- Drives a carriage over 40 mm of travel from a fixed pinion.
- Datum: middle of the seat, on the underside of a carrier 5 mm deep; x along the travel, z up.
- Carrier: M2 threads at x = ±30.2 mm, in the middle of its depth.
- Pinion: stainless, module 0.5, 24 teeth, 20° pressure angle, tip diameter 13 mm, axis 12 mm below the seat. The teeth cover the carrier's full depth.
- Along the rack, the pinion's axis moves from x = -21.5 to 18.5, and the end stops can be shifted by 2 mm.
- Peak force: 87 N along x, both ways.
- Clean, dry air; the mesh is open.
- Make 100 a year.

Brass C360 suits this job: it cuts cleanly and doesn't gall against a stainless pinion in an open mesh. The blank is milled with its ears, then the teeth are cut.

The pitch line lies 5.9 mm below the seat. With the pinion's 6 mm radius that leaves 0.1 mm of extra centre distance, so the mesh can't bind. At 5 mm wide, the tooth root sees 87 / (5 × 0.5 × 0.48) = 72 MPa.

There are 34 tooth gaps over 54.4 mm, which gives at least 5 mm of teeth beyond the pinion's axis at both ends of travel, enough for the shifted stops.

The ears are only 3 mm thick. An M2 screw head, 2 mm high, then ends 7 mm above the pinion's axis, and the 6.5 mm tip radius passes under it. The screws go in from the tooth side.

The model, in build123d:

```python
"""Rack. The origin is on the pitch line, 5.9 mm below the middle of the seat's front edge; x runs along the travel, y points up to the seat, and the 5 mm depth runs towards -z."""

import math
from collections import namedtuple
from build123d import *

MODULE = 0.5
PRESSURE_ANGLE = 20
BACKLASH = 0.04
TOOTH_PITCH = MODULE * math.pi
RACK_L = 66
RACK_TOOTHED = 54.4
RACK_GAPS = 34
RACK_BACK = 5.9
RACK_EAR = 3
RACK_SCREW_X = 30.2
CARRIER_T = 5
LEAD_IN = 0.3
NY = (0, -1, 0)
SIDES = (-1, 1)
PITCH = {1.6: 0.35, 2: 0.4, 2.5: 0.45, 3: 0.5, 4: 0.7}
CLEAR = {1.6: 2, 2: 2.4, 2.5: 2.9, 3: 3.4, 4: 4.5}
CBORE_D = 6
Holes = namedtuple("Holes", "kind d depth face at blind head", defaults=(False, 0))


def pilot_of(holes):
    """Diameter and depth of the drilled hole under a thread or a reamed hole."""
    if holes.kind == "tap":
        return round(holes.d - PITCH[holes.d], 2), holes.depth + 3 * PITCH[holes.d]
    return round(holes.d - 0.2, 1), holes.depth + 1


def mouth_of(holes):
    """Width of a hole's countersink or lead-in, if it has one."""
    return holes.head or (holes.d + 2 * LEAD_IN) * (holes.kind == "ream")


def hole_shape(holes):
    r, deep = holes.d / 2, holes.depth
    wall = [(r, 0), (r, -deep), (0, -deep)]
    if holes.kind == "counterbore":
        wall[:1] = [(CBORE_D / 2, 0), (CBORE_D / 2, -holes.head), (r, -holes.head)]
    elif mouth_of(holes):
        wall[:1] = [(mouth_of(holes) / 2, 0), (r, r - mouth_of(holes) / 2)]
    if holes.blind:
        d, end = pilot_of(holes)
        wall[-1:] = [(d / 2, -deep), (d / 2, -end), (0, -end - 0.3 * d)]
    return turned([(0, 0.1), (wall[0][0], 0.1), *wall])


def turned(outline):
    with BuildPart() as part:
        with BuildSketch(Plane.XZ):
            Polygon(*outline, align=None)
        revolve(axis=Axis.Z)
    return part.part


def seats(holes, lift=0):
    """A place at the mouth of each hole, lifted along it, with z pointing out."""
    return [Plane(Vector(at) + Vector(holes.face) * lift, z_dir=holes.face).location for at in holes.at]


def cut_holes(table):
    for holes in table.values():
        shape = hole_shape(holes)
        with Locations(*seats(holes)):
            add(shape, mode=Mode.SUBTRACT)


RACK_HOLES = dict(screws=Holes("drill", CLEAR[2], RACK_EAR, NY, [(s * RACK_SCREW_X, RACK_BACK - RACK_EAR, -CARRIER_T / 2) for s in SIDES]))

slope, half = math.tan(math.radians(PRESSURE_ANGLE)), (TOOTH_PITCH / 2 + BACKLASH) / 2
mouth, floor = half + slope * MODULE, half - slope * 1.25 * MODULE
with BuildPart() as rack:
    with BuildSketch():
        with Locations((0, RACK_BACK)):
            Rectangle(RACK_L, RACK_EAR, align=(Align.CENTER, Align.MAX))
            Rectangle(RACK_TOOTHED, RACK_BACK + MODULE, align=(Align.CENTER, Align.MAX))
        with GridLocations(TOOTH_PITCH, 1, RACK_GAPS, 1):
            Polygon((-mouth, -MODULE), (mouth, -MODULE), (floor, 1.25 * MODULE), (-floor, 1.25 * MODULE), align=None, mode=Mode.SUBTRACT)
    extrude(amount=-CARRIER_T)
    cut_holes(RACK_HOLES)

result = rack.part
```
